This part is the finger grip of a pen-shaped nail drill and also holds the spindle's front bearing. Depths run back from its front face.

- Front: a cap with an M11 × 0.5 male thread, 4.4 mm long.
- 4.9 to 9.4 mm: a 10 mm dust ring, spinning.
- 9.4 to 14.4 mm: ball bearing, 13 mm outside, 5 mm wide, with 0.3 mm chamfers. Opening the chuck pushes it forward with 109 N.
- 14.4 to 19.9 mm: a clamping ring with an M14 × 0.5 thread after a 1.2 mm plain neck.
- From 19.9 mm: a still spring, 12.5 mm outside.
- 22.4 to 26.3 mm: the housing's 14.98 mm pilot, then its M16 × 0.5 thread to 30.1 mm and its shoulder at 31.1 mm.
- A 19.2 mm collar turns from 31.3 mm.

Stay within 19 mm diameter over the first 18 mm. The bearing must line up with the pilot. Users unscrew the nose by hand, with dusty fingers. 20,000 a year.

Everything inside gets wider toward the rear, so the nose is a taper from 13.6 to 18.9 mm and all bores behind the front thread are cut from the back. The 13 mm bearing seat and the 15 mm pilot bore are turned in one chucking, which keeps the bearing in line with the housing.

The bearing rests forward on a step down to 10.5 mm. Inside the bearing's chamfer that face measures about 34 mm², but only the outer ring's rim touches it. Even on a third of the area, 109 N gives about 10 MPa, low enough for aluminium. The same 10.5 mm bore leaves 0.25 mm round the dust ring.

Material is 6061, turned, milled, tumbled and anodised, with the bearing seat masked. Seven round grooves, 0.25 mm deep, keep dusty fingers from sliding along the nose. They are shallow because the wall under the last one is only about 0.95 mm. They run round the axis, so they add no grip against turning, and with them alone dusty fingers have only the friction of a smooth taper to unscrew the nose. So sixteen lengthwise grooves of the same 0.5 mm radius are milled along the taper, from the fourth round groove at 15.25 mm to the last at 25 mm. They are 0.2 mm deep, a little less than the round ones, so the cutter enters and leaves in these without marking their floors, and at least 0.93 mm of wall is left. At 31.1 mm the nose butts on the housing's shoulder and stays 0.2 mm clear of the turning collar.

The part in CadQuery (millimetres):

```python
"""Nose. Its front face is at z = 0 and depths run back along -z; an _AT is a depth behind the cap's front face, 6.6 mm further forward."""

import cadquery as cq

EDGE = 0.2
FINE = 0.5
FRONT_BEARING, FRONT_BEARING_AT = (6, 13, 5), 16  # 686ZZ: it takes the 109 N that open the chuck, a quarter of its static rating
TIP_L = 6.6
TIP_THREAD = 11
TIP_THREAD_L = 4.8
NOSE_AT, NOSE_L, NOSE_D1, NOSE_D2 = TIP_L, 31.1, 13.6, 18.9
GROOVES, GROOVE_FIRST, GROOVE_PITCH = 7, 5.5, 3.25
GROOVE_R, GROOVE_DEEP = 0.5, 0.25
NOSE_FLUTES, NOSE_FLUTE_DEEP = 16, 0.2  # lengthwise, for unscrewing; shallower than the round grooves that they start and end in
LOCK_AT = FRONT_BEARING_AT + FRONT_BEARING[2]
LOCK_THREAD = 14
LOCK_NECK_L = 1.2
NOSE_THREAD, NOSE_THREAD_L, NOSE_SOCKET = 16, 5.1, 6
PILOT_D, PILOT_FROM = 15, 22  # centres the nose on the cam housing, and so the bearings on each other
NOSE_SEAT, LOCK_THREAD_FROM = FRONT_BEARING_AT - NOSE_AT, LOCK_AT + LOCK_NECK_L - NOSE_AT
NOSE_STEPS = [(FRONT_BEARING[1], NOSE_SEAT), (LOCK_THREAD - FINE, LOCK_AT - NOSE_AT), (PILOT_D, PILOT_FROM), (NOSE_THREAD - FINE, NOSE_L - NOSE_SOCKET)]
NOSE_OUTLINE = [(NOSE_D1, 0), (NOSE_D2, NOSE_L - EDGE), (NOSE_D2 - 2 * EDGE, NOSE_L)]


def half(outline):
    """The half section between an outline and the axis."""
    points = [(d / 2, -depth) for d, depth in outline]
    return cq.Workplane("XZ").polyline([(0, points[0][1]), *points, (0, points[-1][1])]).close()


def rod(d, start, end):
    return cq.Workplane("XY", origin=(0, 0, -end)).circle(d / 2).extrude(end - start)


def cove(d, depth):
    """A round grip groove in a face of diameter d."""
    return (
        cq.Workplane("XZ")
        .moveTo(d / 2 - GROOVE_DEEP + GROOVE_R, -depth)
        .circle(GROOVE_R)
        .revolve(360, (0, 0, 0), (0, 1, 0))
    )


def nose_grooves():
    """(diameter, depth) of each grip groove."""
    depths = [GROOVE_FIRST + i * GROOVE_PITCH for i in range(GROOVES)]
    return [(NOSE_D1 + (NOSE_D2 - NOSE_D1) * depth / (NOSE_L - EDGE), depth) for depth in depths]


def flute(front, rear):
    """A lengthwise grip groove between two round ones, each given as (diameter, depth)."""
    start, end = (cq.Vector(d / 2 - NOSE_FLUTE_DEEP + GROOVE_R, 0, -depth) for d, depth in (front, rear))
    along = cq.Plane(origin=start, xDir=(0, 1, 0), normal=end - start)
    return cq.Workplane(along).circle(GROOVE_R).extrude((end - start).Length)


nose = half(NOSE_OUTLINE).revolve(360, (0, 0, 0), (0, 1, 0))
for d, depth in nose_grooves():
    nose = nose.cut(cove(d, depth))
nose_flute = flute(nose_grooves()[3], nose_grooves()[-1])  # from the fourth round groove to the last
for i in range(NOSE_FLUTES):
    nose = nose.cut(nose_flute.rotate((0, 0, 0), (0, 0, 1), (i + 0.5) * 360 / NOSE_FLUTES))
for d, depth in [(TIP_THREAD - FINE, 0), *NOSE_STEPS]:
    nose = nose.cut(rod(d, depth, NOSE_L))
nose = (
    nose.cut(rod(TIP_THREAD, 0, TIP_THREAD_L))
    .cut(rod(LOCK_THREAD, LOCK_THREAD_FROM, PILOT_FROM))
    .cut(rod(NOSE_THREAD, NOSE_L - NOSE_THREAD_L, NOSE_L))
)

result = nose
```
